- Clamps a flipper's hub onto the end of its shaft and keeps a wheel bearing from sliding off.
- Datum: the hub's end face; outward is positive.
- Hub: 20 mm bore, 30 mm outside, with 0.5 mm chamfers. A keyway 6 mm wide, reaching 12.8 mm from the axis, runs out through its end face.
- Shaft: ends at -7 inside the hub, with an M8 thread. The screw has a button head, 14 mm across and 4.4 mm high, and is tightened to 15 N·m.
- Bearing: its inner ring, 30 to 36 mm across, ends at 0. It may push outward with 1.23 kN.
- A ring with a 36 mm bore turns round this part, from 0 to 3.
- Nothing may stand out beyond 3.5.
- Mud, water, knocks from rubble.
- 240 needed a year.

The screw pulls with about 15 / (0.2 × 0.008) = 9.4 kN, and all of it must reach the hub. A spigot of 19.9 mm enters the hub's bore and ends at -6, 1 mm short of the shaft, so it never bottoms.

The screw's seat is sunk to -1.5 in a 15 mm recess. Its head then ends at 2.9, inside the limit, with 4.5 mm of metal under it.

A 34 mm rim rests on the hub and overlaps the bearing's inner ring, with 1 mm to the turning ring. The thinnest place is the 1.6 mm web beside the spigot. The hub's keyway leaves 6 mm of it without support. There 9.4 kN over (π × 19.9 - 6) × 1.6 mm gives 104 MPa in shear, which 6061-T6 carries. The part is round throughout, so it is turned in two chuckings and anodised.

CAD program (CadQuery, mm):

```python
"""End washer. z points outward from the robot's centre plane; the hub's end face, the brief's datum, lies at z = 247."""

import cadquery as cq

SHAFT_END_D = 20
SHAFT_END = 240
WHEEL_BEARING = (30, 42, 10)
WHEEL_BEARING_Y = 237
CAP_Y = 250
END_WASHER_D = 34
END_RECESS = (15, 4.5)
CLEARANCE = {2.5: 2.9, 3: 3.4, 4: 4.5, 5: 5.5, 6: 6.6, 8: 9}

face, r, rim = WHEEL_BEARING_Y + WHEEL_BEARING[2], SHAFT_END_D / 2 - 0.05, END_WASHER_D / 2
disc = (
    cq.Workplane("XY", origin=(0, 0, SHAFT_END + 1))
    .circle(r)
    .extrude(face - SHAFT_END - 1)
    .faces("<Z")
    .edges()
    .chamfer(0.5)
    .faces(">Z")
    .workplane()
    .circle(rim)
    .extrude(CAP_Y - 0.2 - face)
    .faces(">Z")
    .edges()
    .chamfer(0.5)
    .faces(">Z")
    .workplane()
    .circle(rim - 2.5)
    .cutBlind(-(1.4 - 0.2))
    .faces(">Z")
    .workplane()
    .circle(END_RECESS[0] / 2)
    .cutBlind(-(END_RECESS[1] - 0.2))
    .faces(">Z")
    .workplane()
    .hole(CLEARANCE[8])
)

result = disc
```
